Cooling air enters a wall-hung motor drive from below, through this part, which keeps fingers out of the duct. It comes off downward, because the heat sink is fitted through the same opening.

Datum: wall face (d), cabinet's middle (x), underside of the cabinet's floor.

- Duct opening: d 27 to 135, between side walls at x = ±163.5.
- Lands to screw to: d 3 to 27 and from d 135 forward, with M4 threads at x -110, 0 and 110, d 14 and d 146.
- The rear land covers a pocket that drains through 6 mm holes at x = ±55, d 14; these must stay open.
- Back plate's face at d 3; a cable entry plate begins at d 182.
- Air: 330 m³/h, with little resistance.
- A 12 mm finger must not pass. It bears a push of 50 N at any point.
- Wet, dusty hall, hosed down.
- 2,000 a year.

The opening needs as much free area as a finger guard allows. Slots 9 mm wide stop a 12 mm finger, and bars of 3 mm between them leave most of the opening clear. There are 52 slots, 50 mm long, in two rows of 26. Together they open about 22,500 mm², so 0.092 m³/s enters at 4.1 m/s.

The plate is 3 mm thick for the sake of the bars. The bars of both rows run on as one, 103 mm long and held at its outer ends. A push of 50 N a third of the way along, the worst place, gives 50 x 103 x 4 / 27 = 763 N mm. A 3 x 3 mm section has 4.5 mm³ and sees 170 MPa, less what its neighbours take through the strip between the rows. In 1.5 mm sheet it would be 680 MPa, and the bar would stay bent.

The outline, 323 x 151 mm, covers both lands and keeps 2 mm from the side walls and 1 mm from the back plate. Two 6 mm holes continue the pocket's drains.

It is laser cut from DC01, its edges are brushed for the hands that remove it, and it is powder coated.

The model, in CadQuery:

```python
"""Inlet grille.

Y points up and Z out from the wall. The origin lies at the underside of the cabinet's floor,
in the cabinet's middle, 67.5 mm out from the wall face.
"""

import cadquery as cq


def grid(xs, zs):
    return [(x, z) for z in zs for x in xs]


def pair(offset, middle=0):
    return (middle - offset, middle + offset)


CLEAR = {3: 3.4, 4: 4.5, 5: 5.5, 6: 6.6, 8: 9, 10: 10.5}
WIDTH = 330
HALF = WIDTH / 2
SHEET, PLATE = 1.5, 3  # thickness of the cabinet's sheet and of this plate
INNER = HALF - SHEET
BACK = 2 * SHEET  # front face of the back plate
DUCT = 135  # depth of the air duct; the heat sink's face lies here
END_LIP = 20
GUIDE = 27
GRILLE_SLOT, GRILLE_PITCH, GRILLE_COUNT = (50, 9), (12, 53), (26, 2)
GRILLE_SCREWS = grid((-110, 0, 110), (14, 146))  # (x, d)
DRAINS, DRAIN = grid(pair(55), [14]), 6  # (x, d); they empty the pocket behind the air guide

# Sketch in (x, d); it extrudes downward
level = cq.Workplane("XZ", origin=(0, 0, -DUCT / 2))
front, back = DUCT + END_LIP, BACK + 1

# Closes the foot of the duct
grille = (
    level.center(0, (back + front) / 2)
    .rect(2 * (INNER - 2), front - back)
    .extrude(PLATE)
    .edges("|Y")
    .fillet(3)
)
slots = (
    level.center(0, (GUIDE + DUCT) / 2)
    .rarray(*GRILLE_PITCH, *GRILLE_COUNT)
    .slot2D(*GRILLE_SLOT, angle=90)
    .extrude(PLATE)
)
screws = level.pushPoints(GRILLE_SCREWS).circle(CLEAR[4] / 2).extrude(PLATE)
drains = level.pushPoints(DRAINS).circle(DRAIN / 2).extrude(PLATE)

result = grille.cut(slots).cut(screws).cut(drains)
```
